Link a motor's shaft to its encoder's hub so that the angle passes, while the motor's end float and side movement load the hub with no more than 100 N.

Both ends are 10 mm in diameter and face each other 2.0 mm apart. Each has a slot across it, 2 mm H7 wide and 2.5 mm deep, set 0.8 mm off centre; the two slots are crossed at 90°. The hub with its disc takes about 0.06 N m when the motor accelerates hardest. Backlash would show in the reading, so there must be none, and the encoder must go on in one angular position only. The space round the ends is a 17 mm bore, at about 90 °C. Fitting is by a straight push. We build 8,000 motors a year.

An Oldham slider does this in the 2 mm between the ends: a web with a crossed tongue on each face. I mould it in PBT with 30% glass, which is stiff when warm and slides on greased steel.

The web is 1.2 mm thick, which leaves 0.4 mm to each end for float. The tongues are 2.4 mm high and set 0.8 mm off centre like the slots, so half a turn out they don't enter.

For no backlash the tongues are 2.015 mm wide, a push fit that I expect to slide at 30 to 60 N. Moulding alone doesn't hold that, so the pieces are graded and picked to suit. Only the outer ends of each tongue bear; the middle 6 mm is waisted to 1.5 mm, and the bearing ends have a lead-in. At about 8 mm apart they carry 0.06 / 0.008 = 7.5 N. A collar, 13.4 mm outside, surrounds both ends with 0.4 mm of play and keeps the slider between them.

The model, in build123d:

```python
"""Encoder coupling. The Oldham slider: a web with a tongue on each side, crossed, in a collar that keeps it between the shafts."""

from build123d import *

STUB_D = 10
COUPLING_D, COUPLING_WEB, COUPLING_PLAY = 13.4, 1.2, 0.4
TONGUE_W = 2
TONGUE_H = 2.4
TONGUE_OFF = 0.8
TONGUE_TIGHT, TONGUE_EDGE = 0.015, 0.2  # the mouldings are graded, and picked 0.01 to 0.02 tight: a push fit that slides and has no backlash
WAIST_L, WAIST_W = 6, 1.5  # only the ends of a tongue bear in its slot

length = COUPLING_WEB + 2 * TONGUE_H
with BuildPart() as slider:
    Cylinder(COUPLING_D / 2, length)
    for side, turn in ((-1, 0), (1, -90)):
        with BuildSketch(Plane.XY.offset(side * COUPLING_WEB / 2)):
            Circle(STUB_D / 2 + COUPLING_PLAY)
            with Locations(Rot(0, 0, turn) * Pos(0, TONGUE_OFF)):
                with GridLocations(WAIST_L + STUB_D, 1, 2, 1):
                    Rectangle(STUB_D, TONGUE_W + TONGUE_TIGHT, mode=Mode.SUBTRACT)
                Rectangle(WAIST_L, WAIST_W, mode=Mode.SUBTRACT)
        extrude(amount=side * TONGUE_H, mode=Mode.SUBTRACT)
    tips = slider.edges().filter_by(GeomType.LINE).group_by(Axis.Z)
    chamfer((tips[0] + tips[-1]).filter_by(lambda e: TONGUE_W / 2 < e.length < WAIST_L / 2), TONGUE_EDGE)  # the lead-in of each bearing flank

result = slider.part
```
